Two swivels aim a robot's water cannon, and each is turned by a worm. Measure along the worm from its middle.

The wheel is bought: aluminium bronze, module 2.5, 44 teeth, for a single-start right-hand worm, with its axis 69 mm away. Angular contact bearings of 15 × 35 × 11 sit with their inner faces at 58 mm on both sides. At the drive end the gearmotor brings a tang 5 mm thick and 13 wide, from 63.5 to 70.5. At the other end an encoder with a 12 mm bore slides on, from 72 to 115. Beyond it a crew must be able to turn the worm with a spanner when power fails.

The wheel's peak torque is 280 Nm, for which the motor gives 18 Nm. The gears run in grease. With two in each robot we need 120 a year.

The wheel's pitch radius is 2.5 × 44 / 2 = 55 mm, which leaves 14 for the worm: 28 mm pitch diameter, 33 over the thread. The peak torque pushes along it with 280 / 0.055 = 5.1 kN, so the 20 mm shaft ends in square shoulders that pass this to the bearings.

A hard, smooth thread spares the bronze. I turn the worm from hardened and tempered 42CrMo4, cut the thread on the lathe, then induction harden and polish it. The thread is 52 mm long. The 15 mm journals are ground.

A slot 5.1 mm wide and 7 deep takes the tang and leaves it 0.5 mm at the end, so the motor never pushes on the worm. The tail is 12 mm for the encoder. Its last 12 mm is milled to a 10 mm hexagon, 11.5 across its corners, so the encoder still slides over it.

The part in CadQuery (millimetres):

```python
"""Worm."""

from math import cos, pi, radians, sin, tan
import cadquery as cq

TIGHT = 0.01
SLIP = 0.02
MODULE = 2.5
WORM_D = 28
BACKLASH = 0.1
WORM_LEAD = round(pi * MODULE, 3)
WORM_HALF = 72
WORM_SEAT = 58
WORM_THREAD = 26
WORM_TURNS = 8
TAIL_D = 12
TAIL_END = 128
OVERRIDE_AF = 10
OVERRIDE_L = 12
JOURNAL_D = 15
TANG_W, TANG_L = 5, 7

WORM_ROOT, WORM_TIP, WORM_END = WORM_D - 2.5 * MODULE, WORM_D + 2 * MODULE, WORM_HALF - 2
WORM_GAP = WORM_LEAD / 2 + BACKLASH / 2 - 2.5 * MODULE * tan(radians(20))  # the groove's width at its root


def worm_blank(journal, chamfer=0.4):
    tail_r, journal_r, seat_r, tip_r = (TAIL_D - SLIP) / 2, journal / 2, 10, WORM_TIP / 2
    return (
        cq.Workplane("XZ")
        .polyline([
            (0, -TAIL_END),
            (tail_r - chamfer, -TAIL_END),
            (tail_r, -TAIL_END + chamfer),
            (tail_r, -WORM_END),
            (journal_r - chamfer, -WORM_END),
            (journal_r, -WORM_END + chamfer),
            (journal_r, -WORM_SEAT),
            (seat_r - chamfer, -WORM_SEAT),
            (seat_r, -WORM_SEAT + chamfer),
            (seat_r, -WORM_THREAD),
            (tip_r - chamfer, -WORM_THREAD),
            (tip_r, -WORM_THREAD + chamfer),
            (tip_r, WORM_THREAD - chamfer),
            (tip_r - chamfer, WORM_THREAD),
            (seat_r, WORM_THREAD),
            (seat_r, WORM_SEAT - chamfer),
            (seat_r - chamfer, WORM_SEAT),
            (journal_r, WORM_SEAT),
            (journal_r, WORM_END - chamfer),
            (journal_r - chamfer, WORM_END),
            (0, WORM_END),
        ])
        .close()
        .revolve(360, (0, 0, 0), (0, 1, 0))
    )


def make_worm():  # single start, right hand
    first = -WORM_TURNS / 2 * WORM_LEAD
    flare = (WORM_TIP - WORM_ROOT + 1) / 2 * tan(radians(20))
    helix = cq.Workplane(obj=cq.Wire.makeHelix(WORM_LEAD, WORM_LEAD, WORM_D / 2))
    turn = (
        cq.Workplane("XZ")
        .polyline([
            (WORM_ROOT / 2, -WORM_GAP / 2),
            (WORM_TIP / 2 + 0.5, -WORM_GAP / 2 - flare),
            (WORM_TIP / 2 + 0.5, WORM_GAP / 2 + flare),
            (WORM_ROOT / 2, WORM_GAP / 2),
        ])
        .close()
        .sweep(helix, isFrenet=True)
    )

    worm = worm_blank(JOURNAL_D + TIGHT)
    for k in range(WORM_TURNS):
        worm = worm.cut(turn.translate((0, 0, first + k * WORM_LEAD)))

    tang_slot = (
        cq.Workplane("XY", origin=(0, 0, WORM_END - TANG_L))
        .rect(TANG_W + 0.1, 2 * JOURNAL_D)
        .extrude(TANG_L)
    )
    corner_r = OVERRIDE_AF / 2 / cos(radians(30))
    override = (
        cq.Workplane("XY", origin=(0, 0, -TAIL_END))
        .circle(TAIL_D)
        .polyline([(corner_r * cos(radians(a)), corner_r * sin(radians(a))) for a in range(0, 360, 60)])
        .close()
        .extrude(OVERRIDE_L)
    )
    return worm.cut(tang_slot).cut(override)


result = make_worm()
```
